A hollow robot joint needs a liner that turns with its output, guards the wiring from the motor shaft and carries the output's angle to an encoder at the rear. 600 a year.

Distances run rearward from the front of the output hub. The hub is aluminium, with a 30 mm bore 27 mm long, and must hold the liner without fasteners up to 75 °C. Behind it, at 29 to 48 mm, the liner passes through a torque sensor of 32 mm bore, which turns with the output. From there the liner passes through a motor shaft of 36 mm bore that spins at up to 2670 rpm. A seal in that shaft, at 215.5 to 219.5 mm, runs its lip on the liner at 30 mm diameter. A ball bearing of 30 mm bore follows at 223.5 to 227.5 mm. The encoder's hub, also 30 mm, sits from 228 mm and stops on the liner's end at 238.5 mm.

A plug measuring 23.5 mm across its corners must pass through. The seal is pushed on from the rear. Grease on one side, electronics on the other.

The plug wants at least 23.5 mm inside and the torque sensor allows less than 32 mm outside. Drawn 42CrMo4 tube, 27 mm bore and 31 mm outside, gives the plug 3.5 mm in all and keeps 0.5 mm off the sensor and 2.5 mm off the spinning shaft.

Only the ends are turned. The front seat is 30.06 mm, a 0.06 mm press in the hub. Aluminium grows more than steel, by about 0.02 mm on this diameter over 55 °C, so some 0.04 mm of grip is left when hot. The 31 mm body makes a shoulder that stops against the hub's rear face.

The last 24 mm are ground to 29.99 mm in one plunge, so that seal, bearing and encoder share one true surface. The seal's lip rubs there at about 4 m/s, which is why I need a steel that can be induction hardened. The end is a 25° cone down to 27.8 mm, which opens the lip gently as the seal goes on.

The model, in OpenSCAD:

```openscad
// Cable tube 50. Keeps the harness off the motor shaft, and brings the output's angle back to its encoder. Its tip is a cone for the seal's lip.
// z = 0 at the front of the output hub, and rearward is -z. The z values in Size count from 25 mm farther back.

$fn = 96;

CENTRED = 0.01;  // off each pilot and seat that centres a strain wave set or a code ring: h5 in H6
SEAM_GAP = 1;
LOW_POST = 8;
BRACKET_T = 3;
CODE_HUB = 8;
HEAD_SIZE = [9, 16, 3.5];
CODE_GAP = 0.5;
PILOT = 2;
SEAL_DEPTH = 2.5;
WINDING_GAP = 1.5;
BEARING_LIP = 2;
FLANGE_LIP = 1.5;
SEAL_LEAD_ANGLE = 25;
TUBE_LAND = 0.4;
SPRING_GAP = 1;

// Size
ring = 12;  // seam ring's thickness
main_width = 16;  // crossed roller bearing
sensor_shoulder = 5;  // the torque sensor's shoulder behind that bearing
web = 12;
cup_width = 63;  // flexspline
bearing_width = 7;
seal_width = 4;
stator_width = 50;
wire_room = 4;
bore = 27;
outer = 31;
tube_press = 0.06;  // on its seat in the output flange, which grows more than the tube as the joint warms
tube_seal_width = 4;  // in the motor shaft's rear end: keeps grease from encoders and brake
brake_width = 24;

rim = ring + SEAM_GAP;
tube_seat = outer - 1;
z_cup = -main_width - sensor_shoulder;
z_plate = z_cup - cup_width;
z_retainer = z_plate - SEAL_DEPTH - seal_width - BEARING_LIP;
z_front = z_retainer - bearing_width;
z_stator = z_front - FLANGE_LIP - WINDING_GAP;
z_rear = z_stator - stator_width - wire_room;
z_brake = z_rear - bearing_width - SPRING_GAP - BEARING_LIP;
z_posts = z_brake - brake_width;
z_bracket = z_posts - LOW_POST;
z_shaft_end = z_bracket + HEAD_SIZE[2] + CODE_GAP;
z_code = z_bracket - BRACKET_T - HEAD_SIZE[2] - CODE_GAP;
z_floor = rim + web;

// Diameter, front and back of the ground end of the cable tube, which carries seal, bearing and code ring.
journal = tube_seat - CENTRED;
start = z_shaft_end + tube_seal_width + 1 - z_floor;
end = z_code - CODE_HUB - z_floor;

seat = tube_seat + tube_press;
seat_chamfer = 0.3;
shoulder = -PILOT - z_floor;
tip = bore + 2 * TUBE_LAND;
cone = (journal - tip) / 2 / tan(SEAL_LEAD_ANGLE);

rotate_extrude()
    polygon([
        [bore / 2, -TUBE_LAND],
        [bore / 2 + TUBE_LAND, 0],
        [seat / 2 - seat_chamfer, 0],
        [seat / 2, -seat_chamfer],
        [seat / 2, shoulder],
        [outer / 2, shoulder],
        [outer / 2, start],
        [journal / 2, start],
        [journal / 2, end + cone],
        [tip / 2, end],
        [bore / 2, end]
    ]);
```
